A servo motor needs its shaft, 300 a year. Measured from the front end, a gearbox hub with a 19 mm bore clamps it between 21 and 35 mm, a 20 mm lip seal sits at 37 to 44 mm, and a 20 x 47 x 14 mm bearing at 47 to 61 mm fixes it endwise. The rotor, bored 24 mm, is glued on from 69 to 169 mm. A brake hub with a 20 mm bore and a 6 mm key fills 177 to 193 mm, and a 15 x 35 x 11 mm bearing starts at 210.5 mm; its outer ring slides under a 60 N spring. The rear end, at 227.3 mm, carries an encoder magnet's holder on an 8 mm pin, 4 mm long. The motor gives 17 N m at peak and the brake holds 12 N m, at up to 4800 rpm.

Torque barely loads this shaft: 17 N m in 19 mm gives 13 MPa. Running true decides its making. It is turned from 42CrMo4 from both ends, and all seats are ground in one holding, between centres. A plain front end and a flat 8 mm bore at the rear would give the centres no hold, so each end gets a 60 degree centre hole, 5 mm wide. After grinding, the rear one is bored out for the magnet holder, true to the ground seats; the finished shaft, which the program draws, keeps only the front one. The steel leaves ample margin at the keyway and grooves, but not under the seal: its lip runs at 5 m/s, which calls for 55 HRC, and tempered 42CrMo4 has about 30. So the shaft is induction hardened to at least 55 HRC from 37 to 44 mm before it is ground. The hardening may fade out across the circlip groove behind, which is harmless at 13 MPa.

Diameters rise from the front to a 26 mm collar and fall again behind it, so each part slides on from its own end. The collar, from 61 to 69 mm, stops the front bearing on one side and the rotor on the other. A circlip groove at 45.7 mm locks the bearing's other face.

The rotor seat is 23.96 mm, which leaves room for glue. The brake hub bears on the step at 177 mm and is held by a second circlip, while the keyway, 14 mm long and 3.5 mm deep, takes the torque. An 8 mm bore, 5 mm deep, centres the magnet holder.

CAD program (build123d, mm):

```python
"""Motor shaft. Its front end lies on z = 82, so a place measured from that end is z less 82."""

from build123d import *

LEAD_IN, EDGE = 0.5, 0.3  # chamfers: on seats, spigots and shaft ends; on other cut edges
SEAT_PRESS, SHAFT_PRESS, SHAFT_SLIP = 0.02, 0.01, 0.01  # the key in its keyway; bearings on seats k5 or k6; the brake hub on its seat g5
COVER_Z = 307
STACK_Z = 151
BOND = 0.04
FRONT_BEARING = (20, 47, 14, 28.6)
FRONT_BEARING_Z = 129
REAR_BEARING = (15, 35, 11, 21.4)
REAR_BEARING_Z = 292.5
MOTOR_SEAL_Z = 119  # from here to 126 the shaft is induction hardened to at least 55 HRC, for the seal's lip
STUB_D, STUB_Z, SHAFT_COLLAR_D, ROTOR_SEAT_D, BRAKE_SEAT_D = 19, 82, 26, 24, 20
BRAKE_HUB_Z = 259
BRAKE_HUB_L = 16
KEY_W, KEY_L, KEYWAY_DEPTH = 6, 14, 3.5  # DIN 6885 A
CENTRE_D, CENTRE_PILOT_D, CENTRE_CONE_L, CENTRE_DEPTH = 5, 2, 2.6, 5  # 60 degree centre hole in the front end; the one in the rear end is bored out for the magnet holder after grinding
HOLDER_L = 2.5
HOLDER_PIN_D = 8
HOLDER_SEAT_L = 5
MAGNET_L = 3
MAGNET_SUNK = 2.5
SENSOR_T, SENSOR_GAP = 1.2, 1.5  # the angle sensor under the board; its gap to the magnet strays by 0.6 at most, and gives 40 to 70 mT
STANDOFF_L = 8
SHAFT_CLIP = (19, 1.2, 1.3, 2.6, 4, 2, 3.6, 4)  # DIN 471 20: groove, thickness, slot, back, lugs, plier holes, gap, and the lugs' width
BOARD_Z = COVER_Z + STANDOFF_L
SHAFT_END_Z = BOARD_Z - SENSOR_T - SENSOR_GAP - (HOLDER_L - MAGNET_SUNK + MAGNET_L)


def turned(*points):
    """The half section of a round piece about z, through (diameter, z) or (diameter, z, chamfer)."""
    with BuildSketch(Plane.XZ) as sketch:
        Polygon(*[(p[0] / 2, p[1]) for p in points], align=None)
        for d, z, size in (p for p in points if len(p) == 3):
            chamfer(sketch.vertices().sort_by_distance((d / 2, z, 0))[0], size)
    return sketch.sketch


def sleeve(bore, outside, low, high, edge=0.0):
    """The half section of a plain ring."""
    return turned(*[(d, z, edge) if edge else (d, z) for d, z in ((bore, low), (outside, low), (outside, high), (bore, high))])


front, rear, brake, (groove, _, slot, *_) = FRONT_BEARING[0] + SHAFT_PRESS, REAR_BEARING[0] + SHAFT_PRESS, BRAKE_SEAT_D - SHAFT_SLIP, SHAFT_CLIP
collar_z = FRONT_BEARING_Z + FRONT_BEARING[2]
with BuildPart() as shaft:
    revolve(turned((0, STUB_Z + CENTRE_DEPTH), (CENTRE_PILOT_D, STUB_Z + CENTRE_DEPTH), (CENTRE_PILOT_D, STUB_Z + CENTRE_CONE_L), (CENTRE_D, STUB_Z), (STUB_D, STUB_Z, LEAD_IN), (STUB_D, MOTOR_SEAL_Z - 2), (front, MOTOR_SEAL_Z), (front, collar_z), (SHAFT_COLLAR_D, collar_z), (SHAFT_COLLAR_D, STACK_Z),
                   (ROTOR_SEAT_D - BOND, STACK_Z), (ROTOR_SEAT_D - BOND, BRAKE_HUB_Z, LEAD_IN), (brake, BRAKE_HUB_Z), (brake, REAR_BEARING_Z, EDGE), (rear, REAR_BEARING_Z), (rear, SHAFT_END_Z, LEAD_IN),
                   (HOLDER_PIN_D, SHAFT_END_Z), (HOLDER_PIN_D, SHAFT_END_Z - HOLDER_SEAT_L), (0, SHAFT_END_Z - HOLDER_SEAT_L)), Axis.Z)
    for z in (FRONT_BEARING_Z - slot, BRAKE_HUB_Z + BRAKE_HUB_L):
        revolve(sleeve(groove, SHAFT_COLLAR_D, z, z + slot), Axis.Z, mode=Mode.SUBTRACT)
    with BuildSketch(Plane.XZ.offset(KEYWAY_DEPTH - BRAKE_SEAT_D / 2)):
        with Locations((0, BRAKE_HUB_Z + BRAKE_HUB_L / 2)):
            SlotOverall(KEY_L, KEY_W - SEAT_PRESS, rotation=90)
    extrude(amount=-KEYWAY_DEPTH, mode=Mode.SUBTRACT)

result = shaft.part
```
